- Job: carry the slack loop of cables under the deck of a rail trolley, where a column above turns half a turn either way and twists them.
- Datum: the turning axis, at the level of the frame beams' undersides.
- Two beams run front to back on either side, 200 to 300 mm from the axis and 400 mm long. Their undersides are flat from 212 to 288 mm. The tray hangs from these.
- Two cross beams join their ends, 200 to 300 mm in front of and behind the axis. Their undersides lie at the same level.
- The cable loop reaches 217 mm from the axis and hangs down to 182 mm. The cables come in from the front.
- The floor lies 334 mm below the datum.
- Load: about 5 kg of cable, which slides as the column turns.
- Indoors, with grinding dust.
- 40 a year.

The loop needs a floor and two sides, and must stay open at the front for the cables. A plain channel does that with two bends. Open ends also let dust be swept out.

It is laser-cut and folded from 2 mm S235, ample for 5 kg and thick enough to weld to the beams.

- Width 560 mm: the side walls end under the flats of the beams, 8 mm inside the flats' outer edges, and can be welded there directly. No brackets are needed. The loop keeps 61 mm to each wall.
- Height 185 mm: the inside floor lies 183 mm down, just under the lowest cable, so the loop rests on it. That leaves 149 mm to the floor.
- Length 460 mm: the tray reaches 13 mm past the loop at front and back.

The bends have an inside radius of 2 mm, so no sharp inner corner faces the cables. The floor's front and back edges are cut square, and a loop that slides more than 13 mm would chafe on them if they were bare. Both therefore carry push-on rubber edging for 2 mm sheet, 552 mm long, which covers the flat floor from bend to bend. It is at most 10 mm deep, so the loop at rest lies 3 mm clear of it, and it goes on after painting.

The model, in CadQuery:

```python
"""Loop tray. The origin lies on the turning axis, under the tray's floor, 185 mm below the beams' undersides; z points up."""

import cadquery as cq

LOOP_TRAY_W, LOOP_TRAY_H, LOOP_TRAY_T, LOOP_TRAY_L = 560, 185, 2, 460


def folded_channel(wide, high, t, length):
    """Sheet with two edges folded up, on a radius of one thickness."""
    inside = (
        cq.Workplane("XY", origin=(0, 0, t))
        .box(wide - 2 * t, length, high - t, centered=(True, True, False))
        .edges("|Y and <Z")
        .fillet(t)
    )
    return (
        cq.Workplane("XY")
        .box(wide, length, high, centered=(True, True, False))
        .edges("|Y and <Z")
        .fillet(2 * t)
        .cut(inside)
    )


# The rubber edging on the floor's front and back edges is left out
tray = folded_channel(LOOP_TRAY_W, LOOP_TRAY_H, LOOP_TRAY_T, LOOP_TRAY_L)

result = tray
```
